- Holds a spray valve below a drone's motor pod, clear of the pod's floor.
- Datum: pod floor, on the motor's axis, z up.
- Above: a flat plastic floor with two posts for 3.5 mm thread-forming screws, 14 mm either side of the axis, driven from below.
- Below: the valve's shoulder sits at z = -102. Its M10 × 1.5 stud rises 20 mm from there.
- A thin cable is tied alongside. The liquid hose goes straight to the valve, so no liquid passes through this part.
- Load: a 30 N knock from any side at the nozzle tip, z = -170, when the drone is handled.
- Outdoors from 0 to 45 °C, wet with farm chemicals.
- 32,000 a year.

A knock of 30 N at 170 mm bends the top of the stalk with 5.1 N m. A hollow moulding in PA6-GF30 is light and stiff enough: just under the flange it is about 18.5 mm outside and 13.5 mm inside, some 445 mm³, so the stress is 11.5 MPa.

The outside tapers downward and the bore with it. That lets the part leave the mould on two core pins and keeps the wall above the thread between about 2.5 and 2.7 mm, so it cools evenly. In the last 22 mm the bore narrows to 8.3 mm and is tapped M10 after moulding, 2 mm deeper than the stud needs.

The flange is 4 mm thick and lens-shaped, 38 mm long over the two screws and about 24 mm wide. The width gives the screws a lever against knocks across their line.

CAD program (FreeCAD, mm):

```python
"""Nozzle stalk."""

import math
import FreeCAD as App
import Part
from FreeCAD import Vector

FLANGE_SPAN = 14
STALK_D = 17
STALK_LENGTH = 102
STALK_FLANGE = 4
STALK_TAP = 22


def tan(degrees):
    return math.tan(math.radians(degrees))


def mirrored(half):
    """An outline from its left half."""
    return [*half, *[(x, -y, radius) for x, y, radius in reversed(half)]]


def outline(corners, z=0, inset=0):
    """A closed anticlockwise wire with round corners; a corner's third number is its radius."""
    spots, runs = [Vector(x, y, z) for x, y, radius in corners], []
    for k, spot in enumerate(spots):
        come = (spot - spots[k - 1]).normalize()
        go = (spots[(k + 1) % len(spots)] - spot).normalize()
        turn = math.atan2(come.cross(go).z, come.dot(go))
        inward = Vector(0, 0, 1).cross(come + go).normalize()
        spot = spot + inward * (inset / math.cos(turn / 2))
        r = corners[k][2] - inset
        lead, bulge = r * math.tan(turn / 2), r / math.cos(turn / 2) - r
        runs.append([spot - come * lead, spot + inward * bulge, spot + go * lead])
    edges = []
    for k, run in enumerate(runs):
        edges.append(Part.LineSegment(runs[k - 1][-1], run[0]).toShape())
        edges.append(Part.Arc(*run).toShape())
    return Part.Wire(edges)


def prism(corners, z0, z1, draft=0):
    """An outline drawn at z0 and extruded to z1, narrowing by the draft."""
    return Part.makeLoft([outline(corners, z0), outline(corners, z1, abs(z1 - z0) * tan(draft))], True, True)


CLEAR = 3.9
FLANGE_SCREWS = [(-FLANGE_SPAN, 0), (FLANGE_SPAN, 0)]

r = STALK_D / 2
flange = prism(mirrored([(FLANGE_SPAN + 5, 4, 4), (0, 13, 11), (-FLANGE_SPAN - 5, 4, 4)]), 0, -STALK_FLANGE, 2)
tube = Part.makeCone(r - 0.8, r + 0.8, STALK_LENGTH - 2, Vector(0, 0, -STALK_LENGTH))
stalk = flange.fuse(tube).removeSplitter()

bore = Part.makeCone(r - 3.1, r - 1.7, STALK_LENGTH - STALK_TAP, Vector(0, 0, STALK_TAP - STALK_LENGTH))
stalk = stalk.cut(bore)
for x, y in FLANGE_SCREWS:
    stalk = stalk.cut(Part.makeCylinder(CLEAR / 2, STALK_FLANGE, Vector(x, y, -STALK_FLANGE)))
stalk = stalk.cut(Part.makeCylinder(10 / 2, STALK_TAP, Vector(0, 0, -STALK_LENGTH)))

result = stalk.removeSplitter()
Part.show(result)
```
